A ball screw in a deep-sea float pushes against the sea, and its thrust has to reach a roller bearing much wider than the screw. This ring bridges the two and turns with the screw.

- Screw: a 15 mm journal above a shoulder 20 mm across. The shoulder is the datum and pushes upward.
- Bearing: type 81105, 25 x 42 x 11 mm. Its shaft washer rests on the ring and is centred by it. The rollers run at about 33.5 mm mean diameter.
- Thrust 22.9 kN, and 28.3 kN at the motor's limit.
- The ring turns inside a fixed bore of 43 mm.
- Up to 10 mm is free between shoulder and bearing; the housing will be set to suit.
- It must not work loose in four years.
- Dry, lightly greased; 720 a year.

The hard spot is the screw's small shoulder. With the ring's bore chamfered by 0.5 mm only 114 mm2 is left to push on, so 28.3 kN gives 248 MPa. Aluminium 6061-T6 yields at 240 MPa. Tempered 42CrMo4 holds, and can be turned as it comes.

The flange is 41 mm across, 1 mm clear of the fixed bore all round, and 8 mm thick. The rollers press outside the hub and try to dish it. At the hub's edge, 12.5 mm from the axis, bending is about 28.3 kN x 4.25 mm / (2 pi x 12.5 mm) x 6 / 8² = 144 MPa.

A hub 25 mm across and 7.5 mm high centres the washer and stays well inside the 11 mm bearing. It also lengthens the bore to 15.5 mm. The bore is 14.97 mm, for a press fit on the journal. Bearing face, hub and bore are turned in one setting, so the washer runs square to the screw. The lower outer edge has a 4 mm chamfer.

CAD program (build123d, mm):

```python
"""Backing ring. Carries the thrust bearing's shaft washer, which the screw is too thin for."""

from build123d import *

JOURNAL_D = 15
THRUST_BORE = 25
BACKING_D = 41
BACKING_T = 8
BACKING_HUB_L = 7.5
BACKING_BORE = JOURNAL_D - 0.03


def half_section(*corners):
    """Half section of a round piece from corners (diameter, z); a third number rounds the corner, or chamfers it if negative."""
    with BuildSketch(Plane.XZ) as section:
        Polygon(*[(c[0] / 2, c[1]) for c in corners], align=None)
        for d, z, size in (c for c in corners if len(c) == 3):
            corner = section.vertices().sort_by_distance((d / 2, z, 0))[0]
            fillet(corner, size) if size > 0 else chamfer(corner, -size)
    return section.sketch


def turned(*corners):
    with BuildPart() as part:
        revolve(half_section(*corners), Axis.Z)
    return part.part


top = BACKING_T + BACKING_HUB_L

result = turned((BACKING_BORE, 0, -0.5), (BACKING_D, 0, -4), (BACKING_D, BACKING_T), (THRUST_BORE, BACKING_T), (THRUST_BORE, top, -0.5), (BACKING_BORE, top))
```
